Body of a weatherproof camera housing on a tilting robot head. One design must serve the left and right side; 400 a year.

Origin: optical axis at mid length. x to the head, y up, z along the axis.

- Tilt flange at x = 67.5 mm: 30 mm spigot sealed by an O-ring 4 mm deep, four M5 on a 50 mm circle at 45°, and a 4 mm dowel 25 mm below the centre.
- End covers with M3 screws at (±60, ±27) and (0, 61); rear covers also at (±27, -61).
- Inside: a 40 mm wide carrier on the bottom, with M3 threads at (0, 0) and x ±15, z ±106; cameras up to 58 × 61 mm, reaching to 150 mm from the middle.
- Sunshield on M4 screws at z ±125, on top and on the outer side, seated 67.5 mm from the axis.
- Loads: 3.5 kg filled, 19 N m about the flange.
- Outdoors, IP54.

Everything along the housing repeats from end to end, so the section can carry it: screw ports, ribs and flange pad all come out of an extrusion die in 6063-T6. 400 lengths a year are enough to pay for it, and no seam has to be sealed. Left round, the two ports at (-60, ±27) would stop 0.5 mm short of the flat outer wall, and the die's tongue in so narrow a slit would break. So both are solid metal from port to wall, over the port's full width of 10 mm.

The section is an octagon, 135 mm across flats with a 2 mm wall. It gives the flange and the sunshield flat seats at 67.5 mm, and still clears the cameras. The length of 304 mm covers the lens at either end. The screw pattern is symmetrical about the upright, so the same piece turned end for end fits the other side.

The pad toward the head is 8 mm thick: enough thread for M5, and a full bore round the spigot's O-ring. It is bored on the mill.

The sunshield's ribs are 10 mm wide and 11.5 mm deep. Its M4 holes end at about 10 mm, so they stay blind and cannot leak. The end threads are M3, 9 mm deep. The four M5 holes and the carrier's five screw holes do go through the wall, outside the O-ring, so their screws must be bedded in sealant.

The model, in FreeCAD:

```python
"""Camera tube."""

import math
import FreeCAD as App
import Part
from FreeCAD import Vector

PITCH = {3: 0.5, 4: 0.7, 5: 0.8, 6: 1.0, 8: 1.25}  # ISO metric coarse
CLEAR = {3: 3.4, 4: 4.5, 5: 5.5, 6: 6.6, 8: 9.0}  # ISO 273 medium
REAMED = 0.02  # a dowel's hole is so much under size where it is pressed in, and over size where it slips
TUBE_FLAT = 67.5
TUBE_WALL = 2
TUBE_PAD = 8
TUBE_HALF = 152
PORTS = [(-60, -27), (60, -27), (-60, 27), (60, 27), (0, 61)]
CAP_PORTS = PORTS + [(-27, -61), (27, -61)]  # the thin rear caps are screwed along their lower edge too
SHIELD_SCREW_Z = 125
TUBE_RIB_R, TUBE_RIB_IN = 5, 6.5  # the two ribs that take the shield's screws meet the wall at their full width
FLANGE_BOLT_R = 25
SPIGOT_R = 15
SLED_SCREW_X, SLED_SCREW_Z = 15, 106

UP, DOWN = Vector(0, 0, 1), Vector(0, 0, -1)


def seat(point, normal):
    """A place whose z points along the normal: out of a hole's mouth, or toward a screw's head."""
    return App.Placement(Vector(*point), App.Rotation(UP, Vector(*normal)))


def circle_of(radius, count, start=45):
    angles = [math.radians(start + 360 * k / count) for k in range(count)]
    return [App.Placement(Vector(radius * math.cos(a), radius * math.sin(a), 0), App.Rotation()) for a in angles]


def both(value):
    return (-value, value)


def placed(places, shape):
    return [shape.transformed(place.toMatrix()) for place in places]


def drill(d, depth):
    return Part.makeCylinder(d / 2, depth, Vector(0, 0, 0), DOWN)


def drill_blind(d, depth):
    return drill(d, depth).fuse(Part.makeCone(d / 2, 0, 0.3 * d, Vector(0, 0, -depth), DOWN))


def tap_blind(d, depth):
    """A thread, and the tap drill's hole that runs on beyond it."""
    return drill(d, depth).fuse(drill_blind(d - PITCH[d], depth + 2 * PITCH[d]))


def octagon(flat):
    k = flat * math.tan(math.pi / 8)
    points = [(flat, -k), (flat, k), (k, flat), (-k, flat), (-flat, k), (-flat, -k), (-k, -flat), (k, -flat)]
    return Part.Face(Part.makePolygon([Vector(x, y, -TUBE_HALF) for x, y in points + points[:1]]))


FLANGE_BOLTS = circle_of(FLANGE_BOLT_R, 4)
FLANGE_DOWEL = App.Placement(Vector(0, -FLANGE_BOLT_R, 0), App.Rotation())
TUBE_PAD_FACE = seat((TUBE_FLAT, 0, 0), (1, 0, 0))
SHIELD_SCREWS = [seat(point + (z,), normal) for z in both(SHIELD_SCREW_Z) for point, normal in (((0, TUBE_FLAT), (0, 1, 0)), ((-TUBE_FLAT, 0), (-1, 0, 0)))]
SLED_SCREWS = [seat((x, -TUBE_FLAT, z), (0, -1, 0)) for x, z in [(0, 0)] + [(x, z) for x in both(SLED_SCREW_X) for z in both(SLED_SCREW_Z)]]
CAP_SCREWS = [seat((x, y, side * TUBE_HALF), (0, 0, side)) for side in (1, -1) for x, y in CAP_PORTS]


def tube_room():
    """The hollow of the extrusion, round its screw ports and the pad for the tilt flange."""
    def rectangle(x, y, length, width):
        return Part.makePlane(length, width, Vector(x, y, -TUBE_HALF))

    solid = [rectangle(TUBE_FLAT - TUBE_PAD, -28, 2 * TUBE_PAD, 56)]
    for x, y in CAP_PORTS + [(TUBE_RIB_IN - TUBE_FLAT, 0)]:
        port = Part.Face(Part.Wire(Part.makeCircle(TUBE_RIB_R)))
        port.rotate(Vector(0, 0, 0), UP, math.degrees(math.atan2(y, x)))  # the circle's seam lies in the wall
        port.translate(Vector(x, y, -TUBE_HALF))
        solid.append(port)
    solid.append(rectangle(-TUBE_RIB_R, TUBE_FLAT - TUBE_RIB_IN, 2 * TUBE_RIB_R, 2 * TUBE_RIB_IN))
    solid.append(rectangle(-TUBE_FLAT - TUBE_RIB_IN, -TUBE_RIB_R, 2 * TUBE_RIB_IN, 2 * TUBE_RIB_R))
    for x, y in PORTS:
        if x < 0:  # solid out to the wall, where a round port would leave a slit of 0.5
            solid.append(rectangle(x - 2 * TUBE_RIB_R, y - TUBE_RIB_R, 2 * TUBE_RIB_R, 2 * TUBE_RIB_R))

    room = octagon(TUBE_FLAT - TUBE_WALL)
    for face in solid:
        room = room.cut(face)
    return room


length = Vector(0, 0, 2 * TUBE_HALF)
tube = octagon(TUBE_FLAT).extrude(length)
tube = tube.makeFillet(3, [e for e in tube.Edges if e.BoundBox.ZLength > TUBE_HALF])
for face in tube_room().Faces:
    tube = tube.cut(face.extrude(length))

spigot = drill(2 * SPIGOT_R, TUBE_PAD).fuse(Part.makeCone(SPIGOT_R + 0.8, SPIGOT_R, 0.8, Vector(0, 0, 0), DOWN))
holes = placed(CAP_SCREWS, tap_blind(3, 9))
holes += placed([TUBE_PAD_FACE], spigot)
holes += placed([TUBE_PAD_FACE * bolt for bolt in FLANGE_BOLTS], drill(5, TUBE_PAD))
holes += placed([TUBE_PAD_FACE * FLANGE_DOWEL], drill_blind(4 + REAMED, 7))
holes += placed(SHIELD_SCREWS, tap_blind(4, 7.5))
holes += placed(SLED_SCREWS, drill(CLEAR[3], TUBE_WALL))

result = tube.cut(holes).removeSplitter()
Part.show(result)
```
